Where the rear leg of each tiller handle leaves the arm, there is an ugly gap. The handle is a 22 mm steel tube, and it comes out through a notch 24.4 mm wide in the arm's side. The notch is open toward the head: its sides run straight on to the arm's end, 12 mm past the tube's middle. I'd like a ring on the tube that hides the notch and can't slip into it.

The tube is straight for 16 mm outside the arm's face, then it starts to bend. The ring stays on the handle for good. It sits 0.5 mm off the arm, so the handle can still be pushed fully home. Hands and sleeves brush past it all day. It carries no load beyond the odd knock. Each tug has two, which makes 300 a year.

The ring must be wider than the 24.4 mm notch, so it is 26 mm outside and overlaps the notch by 0.8 mm on each side. It can't hide the whole of an open notch, though: the two corners at the arm's end lie 17.1 mm from the tube's middle and the ring reaches only 13 mm, so a patch about 7 mm each way would show at each corner. A round ring that reached them would hit the bolt heads above and below the tube, which come within 15.3 mm of its middle. So before the ring is made, the arm's designer must make the notch a 24.4 mm round hole about the tube. For that, each side of the arm has to reach 4 mm further toward the head, from 20 mm below the tube's middle to 20 mm above it, which stays clear of the head's lid. That leaves 3.8 mm of steel beyond the hole, the ring covers the hole all round, and the handle still goes in from the side. The ring below is drawn for that hole. The arm still has its open notch, and until that is changed the two corners show. The bore is 22.3 mm, which slides over the tube without a fight and leaves a gap small enough to weld.

At 10 mm long it ends 5.5 mm before the tube's bend begins, so it never has to ride on a curve. The outer end has a 0.8 mm chamfer for the hands that brush it. The end facing the arm stays square to cover the hole.

It is turned from S235 tube and parted off, which leaves little to bore out. The steel matches the handle, so the ring is welded on and powder coated with it.

CAD program (build123d, mm):

```python
"""Handle collar."""

from build123d import *

HANDLE_D = 22
HANDLE_COLLAR = (26, 10)  # on each loop's rear leg, against the arm


def outline(plane, points):
    """A closed outline; a third number rounds that corner."""
    with BuildSketch(plane) as sketch:
        Polygon(*[p[:2] for p in points], align=None)
        for x, y, r in (p for p in points if len(p) == 3):
            fillet(sketch.vertices().sort_by_distance((x, y, 0))[0], r)
    return sketch.sketch


def spun(points):
    """Half section (r, z) of a round piece, to revolve about z."""
    return outline(Plane.XZ, points)


COLLAR_BORE = HANDLE_D + 0.3
COLLAR_PROFILE = [(HANDLE_COLLAR[0] / 2, 0), (HANDLE_COLLAR[0] / 2, HANDLE_COLLAR[1] - 0.8), (HANDLE_COLLAR[0] / 2 - 0.8, HANDLE_COLLAR[1])]

with BuildPart() as collar:
    revolve(spun([(COLLAR_BORE / 2, 0), *COLLAR_PROFILE, (COLLAR_BORE / 2, HANDLE_COLLAR[1])]), Axis.Z)

result = collar.part
```
